Fixed upright spindle on which a manipulator's arm swings. Heights from the underside of its foot.

- Stands on a 260 mm ring with a 100.5 mm recess, 8 mm deep. Shim rings 15 × 22 mm, none to 2 mm thick, lie between them at each foot screw. Twelve M12 screws on a 220 mm circle, at 33°, 45° and 57° in each quarter, also clamp an 8 mm brake disc, bore 162.5 mm, on top of the foot.
- Twelve M12 screws with 18 mm heads pass upward on a 226 mm circle, at −104°, −86° and −68° and every 90° on.
- Two taper roller bearings, bore 100, width 37: outer faces at 77 and 177 mm. Their inner rings slide on, and an M100 × 2 nut, 18 mm high, clamps them on a spacer between them, 32 mm long, bore 100.2 mm.
- Seal on 150 mm, from 52 to 67 mm.
- Strain gauges, 10 mm high, at 40 mm on the same diameter.
- Moment 9.3 kNm, repeated at every door. Twelve a year.

Fatigue rules here, at the step below the lower bearing. On the 100 mm journal, 9.3 kNm gives 95 MPa. A fillet small enough for the bearing's own corner, about 2.5 mm, would raise that some 2.5 times, close to the 250 MPa that I allow. So the fillet is 12 mm, which brings about 167 MPa. It starts 10 mm under the bearing, and a loose ring with a relieved bore bridges it.

The material is quenched and tempered 42CrMo4, turned in one piece with its foot, 260 mm across and 25 mm thick. The neck is 150 mm, as the seal asks, and stays plain between the 6 mm foot fillet and the seal, for the gauges.

The bearing seats are ground 0.02 mm under size, so the rings slide when the nut clamps them on the spacer, whose length sets the preload. Between them the shaft is relieved to 99 mm. The foot has twelve 13.5 mm and twelve 19 mm holes, and a 25 mm bore runs right through.

The model, in build123d:

```python
"""Shoulder spindle. z = 0 lies 173 mm above the underside of its foot."""

import math
from collections import namedtuple
from functools import cache
from build123d import *

def polar(radius, degrees):
    return radius * math.cos(math.radians(degrees)), radius * math.sin(math.radians(degrees))


def quartered(pcd, angles, start=0):
    return [polar(pcd / 2, start + angle + 90 * k) for k in range(4) for angle in angles]


CLEAR = {3: 3.4, 4: 4.5, 5: 5.5, 6: 6.6, 8: 9, 10: 11, 12: 13.5, 16: 17.5, 20: 22}  # clearance holes
SWING_POSE = -86
Bearing = namedtuple("Bearing", "name bore od width cone cup roller rollers apex reach grams")
Hub = namedtuple("Hub", "bearing land seal_w step root shell drop flange flange_t pcd screws screw spigot spigot_h nut nut_d nut_h pitch foot foot_t foot_z pilot passage spacer nipple seal_grams nut_grams")  # screws: their angles in each quarter; root: the journal's fillet
SHOULDER = Hub(Bearing("30220", 100, 180, 37, 34, 29, 18.8, 20, -259.3, 286.95, (1204, 2446)), land=150, seal_w=15, step=10, root=12, shell=204, drop=121, flange=250, flange_t=16, pcd=226,
               screws=(-18, 0, 18), screw=12, spigot=194, spigot_h=4, nut="KM20", nut_d=130, nut_h=18, pitch=2, foot=260, foot_t=25, foot_z=-173, pilot=100, passage=25, spacer=114, nipple=45, seal_grams=160, nut_grams=700)
CONE_PLAY = 0.02
CONE_RELIEF = 1
PILOT_H = 6
PILOT_PLAY = 0.06
RELIEF_W = 4
FOOT_FILLET = 6
SHOULDER_FOOT_SCREWS = quartered(SHOULDER.pcd - 6, (33, 45, 57))
KEY_HOLE, KEY_HOLES = 19, quartered(SHOULDER.pcd, SHOULDER.screws, SWING_POSE)  # the arm's screws and their driver pass up through them


def half_section(steps):
    """The half section of a turned piece through (diameter, z) or (diameter, z, chamfer)."""
    points, out = [Vector(s[0] / 2, 0, s[1]) for s in steps], []
    for k, (point, step) in enumerate(zip(points, steps)):
        out += [point + (other - point).normalized() * step[2] for other in (points[k - 1], points[(k + 1) % len(points)])] if len(step) > 2 else [point]
    return Face(Wire.make_polygon(out))


def holes(points, diameter, z=0):
    with Locations(*[(x, y, z) for x, y in points]):
        Hole(diameter / 2)


def land_top(hub):
    return hub.seal_w - hub.drop


def lower_seat(hub):
    """Height at which the lower bearing stands, here on the loose ring."""
    return land_top(hub) + hub.step


def cone_seats(hub):
    """From and to which heights the two cones sit on the spindle."""
    seat, size = lower_seat(hub), hub.bearing
    return (seat, seat + size.cone + 1), (hub.spigot_h - size.cone - 2, hub.spigot_h - 1 - RELIEF_W)


def spindle_section(hub):
    journal, top, pilot = hub.bearing.bore - CONE_PLAY, hub.spigot_h + hub.nut_h + 2, hub.pilot - PILOT_PLAY
    shoulder, core, waist = (3 * hub.bearing.bore + hub.bearing.od) / 4, hub.bearing.bore - 1.5 * hub.pitch, hub.bearing.bore - CONE_RELIEF
    (seat, lower_top), (upper_foot, relief) = cone_seats(hub)
    step = [(journal, land_top(hub))] if hub is SHOULDER else [(shoulder, land_top(hub)), (shoulder, seat), (journal, seat)]
    return [(hub.passage, hub.foot_z - PILOT_H, 1), (pilot, hub.foot_z - PILOT_H, 1), (pilot, hub.foot_z), (hub.foot, hub.foot_z, 1), (hub.foot, hub.foot_z + hub.foot_t, 1),
            (hub.land, hub.foot_z + hub.foot_t), (hub.land, land_top(hub), 1), *step,
            (journal, lower_top), (waist, lower_top), (waist, upper_foot), (journal, upper_foot), (journal, relief), (core, relief), (core, relief + RELIEF_W),
            (hub.bearing.bore, relief + RELIEF_W), (hub.bearing.bore, top, 1.5), (hub.passage, top, 1)]


def spindle_fillets(hub):
    """Diameter, height and radius of each."""
    journal = hub.bearing.bore - CONE_PLAY
    if hub is SHOULDER:
        return [(journal, land_top(hub), hub.root), (hub.land, hub.foot_z + hub.foot_t, FOOT_FILLET)]
    return [(journal, lower_seat(hub), hub.root)]


def spindle_body(hub):
    revolve(half_section(spindle_section(hub)))
    for diameter, z, radius in spindle_fillets(hub):
        fillet(edges().filter_by(GeomType.CIRCLE).filter_by_position(Axis.Z, z - 0.1, z + 0.1).sort_by(lambda edge: abs(edge.radius - diameter / 2))[0], radius)


@cache
def make_shoulder_spindle():
    with BuildPart() as spindle:
        spindle_body(SHOULDER)
        holes(SHOULDER_FOOT_SCREWS, CLEAR[12])
        holes(KEY_HOLES, KEY_HOLE)
    return spindle.part


result = make_shoulder_spindle()
```
